Two lead-acid blocks of 6.2 kg each stand side by side in a robot's base and must stay put if it falls over. Together they are 155 mm wide and 181 mm deep. The part lies across the middle of their tops on a rubber pad of 150 × 28 mm, and is drawn down by two M6 rods, 86 mm to either side of the centre. The battery poles are 76.5 mm behind the middle of the blocks and must stay clear. Upside down, the blocks press on it with 122 N. It is taken off at each battery change; 120 are needed a year.

This is a beam on two rods, so a flat strip is enough: 192 × 30 × 4 mm, laser-cut from S235 and zinc-plated.

The 122 N is spread over the pad's 150 mm, and the rods are 172 mm apart. The moment in the middle is 61 × (86 − 37.5) = 3.0 N m. With a section modulus of 30 × 4² / 6 = 80 mm³ the stress is 37 MPa, against 235. That leaves little for tightening the nuts: the other 198 MPa are used up by 198 × 80 / 48.5 = 327 N on each rod, which an M6 nut gives at about 0.2 × 327 N × 6 mm = 0.4 N m, beyond the drag of its nylon insert. So the nuts are run down only until the bar no longer shifts by hand, and the inserts keep them there; pulled up hard, they would bend it.

At 30 mm the strip covers the pad's width and ends more than 50 mm short of the poles, so a steel bar cannot bridge them where it lies. It can while it is lifted in or out, and bare steel would then short them as soon as a boot was missing. So a 2:1 heat-shrink sleeve of 38 mm is shrunk over the bar and its glued-on pad together. It could shrink to 60 mm round, less than the bar's 68 mm, so it sits tight; past the ends it would stay open, so there it is pinched flat while hot, held until it is cool, and trimmed to 6 mm beyond the steel, as pillars of the base stand just under 10 mm away. It is opened only for the rods. The rods end 13 mm above the bare bar, which is enough for two walls of about 1 mm and a 7 mm nut. The poles still keep their insulating boots on until the bar is in or out, in case the sleeve is torn. The 6.6 mm holes leave 0.3 mm round each rod, so that it drops over both. Its corners are rounded to 6 mm, since it is handled at every change.

The part in CadQuery (millimetres):

```python
"""Battery bar."""

import cadquery as cq

CLEAR = {3: 3.4, 4: 4.5, 5: 5.5, 6: 6.6, 8: 9, 10: 11}


def pair(x, y):
    return [(x, y), (-x, y)]


BATTERY_Y = 110
BATTERY_BOLTS = pair(86, BATTERY_Y)
STEEL_T = 4


bar = (
    cq.Workplane("XY")
    .box(2 * BATTERY_BOLTS[0][0] + 20, 30, STEEL_T, centered=(True, True, False))  # the steel only: an insulating sleeve is shrunk over bar and pad
    .edges("|Z")
    .fillet(6)
    .faces(">Z")
    .workplane(origin=(0, 0, STEEL_T))
    .pushPoints(pair(BATTERY_BOLTS[0][0], 0))
    .hole(CLEAR[6])
)

result = bar
```
